The operator of a spectrophotometer reads the wavelength from this disc through a 26 × 14 mm window centred 34.6 mm in front of its axis. It is glued to a hub with a 16 mm face and an 8 mm pilot; taking that face as datum, the instrument's deck begins 2.5 mm above, and a fixed vernier that divides 5 nm steps into five has its inner edge at radius 36.3 mm, level with the disc. The scale runs evenly from 190 to 1,100 nm over 300°, the disc turns slowly by hand without load, and 2,000 a year are wanted.

Reading comfort sets the diameter. At 72 mm, a 5 nm step is 36 × 0.0288 rad = 1.04 mm along the rim, wide enough for the eye to match against a vernier line. The same diameter leaves a 0.3 mm running gap to the vernier.

The disc is cut from 1 mm 5052 sheet, which leaves 1.5 mm under the deck. Its 8.1 mm hole centres on the pilot.

There are 183 lines, each 0.2 mm wide and 0.3 mm deep. Lines at 50 nm are 5 mm long, those at 10 nm are 3.5 mm and the rest 2.5 mm, so the eye can count along them. Black anodising with white filling gives the contrast. Without figures the disc can't be read: the window shows about 130 nm of the scale, with two or three 50 nm lines that all look alike. So each 50 nm line from 200 to 1,100 nm has its figure, 2 mm high and filled white, between radii 28.5 and 30.5 mm, with its foot toward the rim. The figures are made of straight strokes as wide and deep as the lines, so one cutter engraves both. When the index is midway between two figures, each is 8.2° off and its inner corner lies 27.8 mm in front of the axis. The window begins at 27.6 mm, so at least one whole figure always shows.

The part in CadQuery (millimetres):

```python
"""Dial."""

import cadquery as cq

SHORTEST = 190
LONGEST = 1100
DIAL_SWEEP = 300
DIAL_D = 72
DIAL_T = 1
TICK = 5
HUB_PILOT = 8
FIGURE_R = 29.5  # to the middle of the figures' height
DIGIT_PITCH = 1.4
# The strokes of the digits: middle, size and the digits that have each
STROKES = [
    ((0, 0.9), (1, 0.2), "02356789"),
    ((0, 0), (1, 0.2), "2345689"),
    ((0, -0.9), (1, 0.2), "0235689"),
    ((-0.4, 0.45), (0.2, 1.1), "045689"),
    ((-0.4, -0.45), (0.2, 1.1), "0268"),
    ((0.4, 0.45), (0.2, 1.1), "01234789"),
    ((0.4, -0.45), (0.2, 1.1), "013456789"),
]


def dial_angle(nm):
    return DIAL_SWEEP * (nm - SHORTEST) / (LONGEST - SHORTEST)


def tick_length(nm):
    return 5 if nm % 50 == 0 else 3.5 if nm % 10 == 0 else 2.5


def dial_ticks(length):
    """The middles of the wavelength scale's lines of one length."""
    middle = cq.Location((DIAL_D / 2 + (0.1 - length) / 2, 0, 0))
    return [cq.Location((0, 0, 0), (0, 0, 1), dial_angle(nm) - 90) * middle
            for nm in range(SHORTEST, LONGEST + 1, TICK) if tick_length(nm) == length]


def engraving():
    lines = cq.Workplane("XY", origin=(0, 0, DIAL_T))
    for length in (5, 3.5, 2.5):
        lines = lines.pushPoints(dial_ticks(length)).rect(length + 0.1, 0.2)
    return lines.extrude(-0.3)


def sleeve(outer, inner, length):
    return cq.Workplane("XY").circle(outer / 2).circle(inner / 2).extrude(length)


def figure_strokes(middle, size, digits):
    """One stroke, in every figure's digits that have it; the figures' feet are toward the rim."""
    places = []
    for nm in range(200, LONGEST + 1, 50):
        figure = str(nm)
        for k, digit in enumerate(figure):
            if digit in digits:
                x = DIGIT_PITCH * (k - (len(figure) - 1) / 2) + middle[0]
                places.append(cq.Location((0, 0, 0), (0, 0, 1), dial_angle(nm)) * cq.Location((x, middle[1] - FIGURE_R, 0)))
    return cq.Workplane("XY", origin=(0, 0, DIAL_T)).pushPoints(places).rect(*size).extrude(-0.3)


def numbered(dial):
    for stroke in STROKES:  # cut one by one, as they overlap at the corners
        dial = dial.cut(figure_strokes(*stroke))
    return dial


result = numbered(sleeve(DIAL_D, HUB_PILOT + 0.1, DIAL_T).cut(engraving()))
```
